Under the mouth of a telescopic boom, a steel roller carries the sliding inner tube, and this pin is its axle. It sits in 25 mm holes in two cheeks, each 16 mm thick and 130 mm apart inside.

The roller turns on two composite bushes of 25 mm bore and 20 mm length, whose middles lie 54 mm to each side of the boom's centre. It presses with up to 20 kN and turns at about 22 rpm while the boom moves. Grit and rain reach it, and the roller must come out for service from below. One goes into each of 200 machines a year.

Each bush passes 10 kN to a cheek whose middle is 19 mm further out. That bends the pin with 190 N m, or about 124 MPa at 25 mm diameter, which 42CrMo4 carries easily. The bushes need a hard, smooth surface, so the pin is turned, induction-hardened between its grooves and ground to 24.95 mm.

A circlip at each end holds it, so it can be pushed out sideways once one clip is off. The grooves are 23.9 mm in diameter and 1.3 mm wide. Their inner edges are 163 mm apart, 0.5 mm beyond each cheek, so the clips go on without force. Beyond each groove 2.7 mm remains as a shoulder, chamfer included. The pin is 171 mm long, with chamfered ends.

The model, in build123d:

```python
"""Roller pin."""

import math
from collections import namedtuple
from build123d import *

RUN = 0.05  # a running fit: off the shaft
FLOAT = 0.5  # from each cheek's outer face to the circlip groove
LINK_PIN = 25
CLIP_GROOVE = 23.9
CLIP_SLOT = 1.3
CLIP_END = 4
OUTER_Y = 65
CHEEK_T = 16
CHEEK_Y = OUTER_Y + CHEEK_T
Eye = namedtuple("Eye", "x y r")


def polar(r, degrees, centre=(0, 0)):
    return centre[0] + r * math.cos(math.radians(degrees)), centre[1] + r * math.sin(math.radians(degrees))


def bearing_of(a, b):
    return math.degrees(math.atan2(b[1] - a[1], b[0] - a[0]))


def outline(*corners):
    """A face from its corners, anticlockwise: (x, y), (x, y, corner radius), or an Eye that the outline wraps round."""
    runs = []
    for a, b in zip(corners, corners[1:] + corners[:1]):
        ra, rb = (c.r if isinstance(c, Eye) else 0 for c in (a, b))
        normal = bearing_of(a, b) - math.degrees(math.acos((ra - rb) / math.dist(a[:2], b[:2])))
        runs.append([Vector(*polar(ra, normal, a)), Vector(*polar(rb, normal, b))])
    ways = [(b - a).normalized() for a, b in runs]
    arcs = []
    for k, corner in enumerate(corners):
        if len(corner) == 3 and corner[2]:
            if not isinstance(corner, Eye):
                cut = corner[2] * math.tan(math.radians(ways[k - 1].get_angle(ways[k])) / 2)
                runs[k - 1][1] -= ways[k - 1] * cut
                runs[k][0] += ways[k] * cut
            arcs.append(k)
    edges = [Edge.make_line(a, b) for a, b in runs] + [Edge.make_tangent_arc(runs[k - 1][1], ways[k - 1], runs[k][0]) for k in arcs]
    return Face(Wire.combine(edges)[0])


def spun(*profile):
    """Revolves a profile of (radius, z) about z."""
    revolve(Plane.XZ * outline(*profile), Axis.Z)


def clipped_pin(grip):
    """A groove for a circlip on each side of the grip."""
    r, groove, half = (LINK_PIN - RUN) / 2, CLIP_GROOVE / 2, grip + CLIP_END
    end = [(r, grip), (groove, grip), (groove, grip + CLIP_SLOT), (r, grip + CLIP_SLOT), (r, half - 0.8), (r - 0.8, half), (0, half)]
    spun(*[(a, -b) for a, b in end[::-1]], *end)


with BuildPart() as pin:
    clipped_pin(CHEEK_Y + FLOAT)

result = pin.part
```
